This is the screw that a user turns by hand, from under the bench, to clamp a work lamp to the edge.

- It runs in an M6 × 1 thread 12.5 mm long, which starts 43.5 mm below the clamp's upper jaw.
- It must close on benches from 10 to 35 mm thick.
- At its top it carries a loose steel pad, 2 mm thick, with a 3.2 mm hole countersunk at 90° to 5 mm on the upper face. The pad's corners stand 3.3 mm above its underside.
- The pad must stop turning when it meets the bench while the screw goes on, and must never drop off. Nothing may stand above the pad's face.
- Clamping force is 570 N, which takes about 0.5 N m when oiled.
- Indoor use, oily hands. Make 2,000 a year.

Fingers have to give 0.5 N m, so the screw ends in an oval paddle 26 mm wide. That takes 0.5 / 0.026 = 19 N from thumb and finger. The paddle is 17 mm high and 6 mm thick, with crowned faces that suit forging. The rest is turned and threaded from the same S355 forging.

The shank is 50 mm long. With the thread ending the travel 1 mm before the collar seats, the pad closes to about 4 mm from the jaw, well below the thinnest bench.

The pad sits on the shank's shoulder, round a hollow tip 3 mm across with a 2.2 mm bore. The soft steel of this thin tube is flared to 3.8 mm inside the countersink. That is wider than the pad's hole, so the pad stays on but turns, and the flare ends 0.3 mm below the pad's face.

The model, in build123d:

```python
"""Thumbscrew, upright as in the clamp; z = 0 is the shoulder that the pad sits on. Before it is flared, the tip is a plain tube of the same volume."""

from math import radians, tan
from build123d import *

SCREW_D = 6
SCREW_L = 50
COLLAR_D, COLLAR_L, SHANK_D = 9.5, 4, 8  # shank: as forged
PADDLE_W, PADDLE_H, PADDLE_T, PADDLE_DROP = 26, 17, 6, 11
TIP_D, TIP_BORE, TIP_FLOOR, PEEN_D, PEEN_AT = 3, 2.2, 0.5, 3.8, 1.3  # hollow tip, flared in the pad's countersink
POINT = tan(radians(31))  # depth of a drill's point over its radius


def turned(*outline):
    """A solid of revolution about z from (radius, height) corners."""
    with BuildPart() as part:
        with BuildSketch(Plane.XZ):
            Polygon(*outline, align=None)
        revolve(axis=Axis.Z)
    return part.part


def make_paddle():
    """The forged end of the thumbscrew, under z = 0: an oval with crowned faces, and a collar."""
    with BuildPart() as paddle:
        with BuildSketch() as half:
            with BuildLine():
                crown = TangentArc((0, PADDLE_T / 2), (PADDLE_H / 2, PADDLE_T / 4), tangent=(1, 0))
                Polyline(crown @ 1, (PADDLE_H / 2 + 0.1, 0), (0, 0), crown @ 0)
            make_face()
            fillet(half.vertices().sort_by_distance(crown @ 1)[0], 1.4)
            mirror(about=Plane.XZ)
        lens = revolve(axis=Axis.Y, mode=Mode.PRIVATE)
        with Locations((0, 0, -PADDLE_DROP)):
            add(scale(lens, (PADDLE_W / PADDLE_H, 1, 1), mode=Mode.PRIVATE))
        add(turned((0, 0), (0, -2 * COLLAR_L), (COLLAR_D / 2, -COLLAR_L + 1), (COLLAR_D / 2, -1.5), (SHANK_D / 2, 0)))
    return paddle.part


peened = True

r, bore, flare = TIP_D / 2, TIP_BORE / 2, (PEEN_D - TIP_D) / 2
plain = PEEN_AT + flare * (1 + flare / (r + bore))
tip = [(r, PEEN_AT), (r + flare, PEEN_AT + flare), (bore + flare, PEEN_AT + flare), (bore, PEEN_AT)] if peened else [(r, plain), (bore, plain)]
with BuildPart() as screw:
    add(turned((0, -SCREW_L), (SCREW_D / 2, -SCREW_L), (SCREW_D / 2, -0.6), (SCREW_D / 2 - 0.6, 0), (r, 0), *tip, (bore, TIP_FLOOR), (0, TIP_FLOOR - bore * POINT)))
    with Locations((0, 0, -SCREW_L)):
        add(make_paddle())

result = screw.part
```
